- The left side rail of a scissor table's base: track for one lower roller and seat for the fixed pivot.
- Datum: x from the base's middle, y inward from its outer face, z up from its underside.
- Underneath: 45 mm wide tubes at x -617, -265, 87, 439 and ±777.5. The rearmost has no support of its own.
- Ends: 5 mm walls, 1,600 mm over both.
- Roller: 70 mm diameter, axle at z 40, running on y 18 to 44 from x 434 to 718; up to 4.3 kN at x 718 and 5.5 kN at x 434.
- Pivot lugs stand on y 49 to 93 at the front. Their 25 mm pin, at x -750, z 40, comes in from outside.
- Rest pads under the arms: x -536, y 53.5, and x 114, y 71; about 4 kN each.
- A service prop's pin has a 10 mm spigot at x 773, y 31.
- Outdoor use. 60 a year.

One 100 x 70 x 5 angle does both jobs. The flat leg is roller track and lug seat, wide enough for lugs that reach 93 mm inward. The upright leg stiffens it, above all behind x 439, where it overhangs: 4.3 kN x 279 mm gives about 180 MPa.

The angle is 1,590 long, which leaves room for both end walls. It can't be sawn from stock, as 100 x 70 x 5 isn't a standard rolled size. Nor can it be folded, as the press brake is too short for this length. So it is welded from two strips of 5 mm S355, 100 and 65 mm wide, with the narrow one standing on the wide one's outer edge. The weld runs the whole length and goes right through the 5 mm, as the flat leg bends most at this corner. Its 5 mm bead in the corner ends at y 10; the roller starts at y 18. The model has the strips and their weld as one solid. A 29 mm hole in the upright leg lets the pivot pin through, and a 10.2 mm hole locates the prop's pin.

The weak spot is the flat leg's own bending. It is worst at the bead's edge, where the leg is 5 mm thick again: under the front pad, 4 kN x 43.5 mm needs about 118 mm of leg to share it before S355 yields. That has to be tested.

The model, in FreeCAD:

```python
"""Left base angle."""

import FreeCAD as App
import Part
from FreeCAD import Vector

HULL_TOP = 317
LENGTH = 1600
FRAME_TUBE = (45, 45, 2)
FRAME_TOP = HULL_TOP + FRAME_TUBE[1]
BASE_W = 900
BASE_ANGLE = (100, 70, 5)
BASE_BEAD = 5  # the weld in the corner, clear of the roller
BASE_WALL_T = 5
ACCESS_D = 29
BASE_Z = FRAME_TOP + BASE_ANGLE[2]
PROP_X = 773
PROP_Y = 419
PROP_SEAT = 10.2
PIVOT_X = -750
ROLLER_D = 70
LOW_Z = BASE_Z + ROLLER_D / 2


def angle_section(size, x, bead):
    """Two strips, the narrow one standing on the wide one's outer edge, with the weld's bead in their corner."""
    w, h, wall = size
    corners = [(0, 0), (w, 0), (w, wall), (wall + bead, wall), (wall, wall + bead), (wall, h), (0, h), (0, 0)]
    return Part.Face(Part.makePolygon([Vector(x, y, z) for y, z in corners]))


half_length = LENGTH / 2 - BASE_WALL_T
angle = angle_section(BASE_ANGLE, -half_length, BASE_BEAD).extrude(Vector(2 * half_length, 0, 0))

wall = BASE_ANGLE[2]
access_hole = Part.makeCylinder(
    ACCESS_D / 2, 2 * wall, Vector(PIVOT_X, -wall / 2, LOW_Z - FRAME_TOP), Vector(0, 1, 0)
)
prop_hole = Part.makeCylinder(PROP_SEAT / 2, 2 * wall, Vector(PROP_X, BASE_W / 2 - PROP_Y, -wall / 2))
angle = angle.cut(access_hole).cut(prop_hole)

result = angle
Part.show(result)
```
